Four poles of a 250 A, 690 V isolator stand on this insulating block, where bridges on the box's door push into a live clip and a load clip on each pole. From the block's centre on an earthed steel pan, M6 threads lie at ±30 mm along the trunking and ±80 mm across; the poles are at ±40 and ±120 mm across, each with two 20 mm wide copper bars that must seat 34.8 mm above the pan, 24 mm long clips centred at ±25 mm on rivets 12 mm apart with 7 mm heads, springs 0.9 mm thick under the bars, and 4.2 mm screws at ±41.5 mm. The clips drag with up to 250 N in all going in and 200 N coming out, and the air reaches 60 °C; a cover leaves 288 mm across and 51 mm from the centre toward the fuses, and 2,000 blocks are needed a year.

Four bridges enter their clips in one swing of the door, so one moulding carries all eight clips and fixes their spacing. It is 284 x 95 mm and fits inside the cover.

The bars rest on narrow pads near the block's long edges, raised 0.9 mm above the deck. The springs lie in that gap, and 7.6 mm holes take the rivet heads, so every bar sits flat at 34.8 mm.

The two clips of a pole end 26 mm apart, which is the open gap once the bridge is out. The earthed pan screws go down wells between the poles, whose edges are about 18 mm from the nearest spring.

Coming out, a bridge pulls on each clip with 200/8 = 25 N. The bar screws bite into 12.5 mm deep pilot holes, in bosses that hang under the deck.

Glass-filled polyamide of V0 grade stands the heat and doesn't feed a flame. Walls are 3 mm, drafted by 1° and rounded at their roots, and the mould simply opens and shuts.

The part in CadQuery (millimetres):

```python
"""Contact block."""

import cadquery as cq

BAR_T = 4.76
WALL, DRAFT, FINE, PILOT_D, PILOT_L = 3, 1, 0.5, 3.5, 12.5
ROOT = 1.25
W = 600
H = 400
SPRING_T = 0.91
RIVET_PITCH = 12
FIX = 16.5
POLES_Z = (80, 160, 240, 320)  # L3, L2, L1, N
BASE_H = 30
PAD_W = 30
BREAK, BLOCK_L, BLOCK_W = 25, 95, 284
BLOCK_HOLES = [(x, y) for x in (-30, 30) for y in (-80, 80)]


def at_level(z):
    """Selects the edges that lie at one level."""
    return cq.selectors.BoxSelector((-W, -H, z - 0.01), (W, H, z + 0.01))


def drafted_block(length, width, radius, height):
    outline = cq.Sketch().rect(length, width).vertices().fillet(radius)
    return cq.Workplane("XY").placeSketch(outline).extrude(height, taper=DRAFT)


def drafted_pins(places, d, level, depth):
    """Round pins that narrow downwards from this level."""
    return (
        cq.Workplane("XY", origin=(0, 0, level))
        .pushPoints(places)
        .circle(d / 2)
        .extrude(-depth, taper=FINE)
    )


def bosses(places, d, level, depth):
    """Bosses that hang from a ceiling at this level, with their roots rounded."""
    return (
        cq.Workplane("XY", origin=(0, 0, level))
        .rect(W, H)
        .extrude(WALL)
        .union(drafted_pins(places, d, level, depth))
        .edges("%CIRCLE")
        .edges(">Z")
        .fillet(ROOT)
    )


def plinth(length, width, height, wells, pads, pad_size, clips, screws, spring_t):
    """A hollow insulating base. Bars lie on its pads, their springs on its deck, their rivets in its holes."""
    deck = height - spring_t
    ceiling = deck - WALL
    outside = drafted_block(length, width, 5, deck)
    body = (
        outside
        .cut(drafted_block(length - 2 * WALL, width - 2 * WALL, 2, ceiling))
        .edges(at_level(ceiling))
        .fillet(ROOT)
    )
    body = (
        body
        .union(bosses(wells, 19.5, ceiling, ceiling))
        .union(bosses(screws, 9, ceiling, PILOT_L + 1.5 - WALL))
        .intersect(outside)
    )
    body = (
        body
        .cut(drafted_pins(wells, 14.5, deck, ceiling))
        .edges(at_level(WALL))
        .fillet(0.8)
    )
    body = body.union(
        cq.Workplane("XY", origin=(0, 0, deck))
        .pushPoints(pads)
        .rect(*pad_size)
        .extrude(spring_t)
    )
    body = body.cut(drafted_pins(screws, PILOT_D, height, PILOT_L))
    rivets = [(x + s * RIVET_PITCH / 2, y) for x, y in clips for s in (-1, 1)]
    top = cq.Workplane("XY", origin=(0, 0, height))
    body = body.copyWorkplane(top).pushPoints(wells).hole(7)
    return body.copyWorkplane(top).pushPoints(rivets).hole(7.6)


def rows(x):
    return [(s * x, z - H / 2) for z in POLES_Z for s in (-1, 1)]


result = plinth(BLOCK_L, BLOCK_W, BASE_H + BAR_T, BLOCK_HOLES, rows(BREAK + FIX + 0.5), (8, PAD_W), rows(BREAK), rows(BREAK + FIX), SPRING_T)
```
